When our thruster runs astern, its propeller pulls away from the housing with 220 N, and this piece holds it back. It is fixed, while the propeller turns at 1,750 r/min in seawater.

The datum is the end face of a fixed 11.6 mm journal tube, which sits on an 8 mm spindle. An M8 nut, 13 mm across flats, clamps your piece against that face with about 3,750 N. The propeller's phenolic thrust face is 26 mm across with a 12 mm bore. At mid-play it stands 1.2 mm forward of the datum, and we want a gap of 0.2 mm.

A cap turns around all this. Its bore is 28 mm, with an inward step 3.3 mm aft of the datum. The spindle is too loose a fit to centre the piece. Yearly number: 150.

The running face has to stand forward of the surface that clamps it, so the washer is a shallow cup. A recess 1 mm deep takes the journal tube's end, and the rim around it becomes the thrust face, 0.2 mm from the propeller's. Because the tube's end stops the washer, tightening the nut can't take up the play.

The recess is 11.7 mm wide and centres on the 11.6 mm tube. The 8.4 mm hole stays clear of the spindle.

At 26 mm the face matches the phenolic one and keeps 1 mm from the turning cap. Total thickness is 2.5 mm, so 1.5 mm of metal lies between nut and tube, and the back ends 1.8 mm short of the cap's step.

I turn it from 316, with face and recess in one chucking, then grind and hard-chrome it, since silt would score bare 316.

CAD program (CadQuery, mm):

```python
"""Spindle washer: z = 0 on the running face, 1 mm forward of the datum; z points forward."""

import cadquery as cq

TAIL_PLAY = 0.4
TAIL_BUSH_BORE = 12
TAIL_FLANGE_D = 26
SPINDLE_WASHER = 2.5
WASHER_PILOT = 1

washer = (
    cq.Workplane("XY")
    .circle(TAIL_FLANGE_D / 2)
    .extrude(-SPINDLE_WASHER)
    .faces("<Z").edges().chamfer(0.3)
    .faces(">Z").workplane()
    .cboreHole(8.4, TAIL_BUSH_BORE - TAIL_PLAY + 0.1, WASHER_PILOT)  # the journal tube's end centres it
    .faces(">Z").edges().chamfer(0.2)
)

result = washer
```
